Design the cross tie that holds the back of the liquid tank in a spraying drone. It spans two frame rails whose inner faces are 356 mm apart. Each rail offers one 5.5 mm hole in a 1.5 mm wall, for an M5 screw driven from outside.

The tank has two M5 bosses, 70 mm either side of the middle and level with the rail holes. Their faces lie in one upright plane, 5 mm ahead of the rail holes. The battery slides down just behind, with its face 13 mm from that plane, and must never rub.

When the machine accelerates at 0.5 g with a full tank, about 280 N pushes back on the two bosses together. The tie goes in after the tank, and is exposed to spray and washing. One per machine, 400 a year.

The 13 mm between tank and battery sets the thickness. A flat bar 10 mm thick leaves 3 mm to the pack. It's 25 mm high and 355.5 mm long. At 356 mm, the whole gap between the rails, it would have no play and would jam instead of dropping in. The end screws draw each rail's thin wall in by the last 0.25 mm. It is 6061-T6 bar, sawn, drilled and tapped in a jig, and anodised.

Each end has a blind M5 thread 13 mm deep, which the screw through the rail reaches without a bracket. At ±70 mm there are 5.5 mm holes, countersunk to 11.2 mm on the battery side; a raised M5 head would fill the 3 mm gap.

Each boss pushes with 140 N, 108 mm from the end: 15 N m. Leaving out the full width of the countersink, 230 mm³ remain, so about 66 MPa. Taken as freely supported, the bar bows 1.5 mm, which stays clear of the pack.

CAD program (CadQuery, mm):

```python
"""Middle bar."""

import math
import cadquery as cq

TAP_PITCH = {3: 0.5, 4: 0.7, 5: 0.8, 6: 1.0, 8: 1.25}
CLEAR = {3: 3.4, 4: 4.5, 5: 5.5, 6: 6.6, 8: 9.0}
BEAM_W = 20
RAIL_X = 188
RAIL_IN = RAIL_X - BEAM_W / 2
BAR_PLAY = 0.5  # over both ends, so that the bar drops in between the rails
BAR_L = 2 * RAIL_IN - BAR_PLAY
BAR_W = 10
BAR_H = 25
TANK_SCREW_X = 70
SIDES = (1, -1)


def tan(degrees):
    return math.tan(math.radians(degrees))


def drill_depth(d, depth):
    """How deep the drill's full diameter goes: three pitches past a blind thread."""
    return depth + 3 * TAP_PITCH[d]


def tapped_hole(d, depth):
    """A blind tapped hole, to cut from the bar's +X end."""
    core = (d - TAP_PITCH[d]) / 2
    bottom = drill_depth(d, depth)
    points = [
        (0, 0),
        (0, d / 2),
        (-depth, d / 2),
        (-depth, core),
        (-bottom, core),
        (-bottom - core * tan(20), 0),
    ]
    return (
        cq.Workplane("XY", origin=(BAR_L / 2, 0, 0))
        .polyline(points)
        .close()
        .revolve(360, (0, 0), (1, 0))
    )


end_hole = tapped_hole(5, 13)

result = (
    cq.Workplane("XY")
    .box(BAR_L, BAR_W, BAR_H)
    .faces(">Y")
    .workplane(origin=(0, 0, 0))
    .pushPoints([(side * TANK_SCREW_X, 0) for side in SIDES])
    .cskHole(CLEAR[5], 11.2, 90)
    .cut(end_hole)
    .cut(end_hole.mirror("YZ"))
)
```
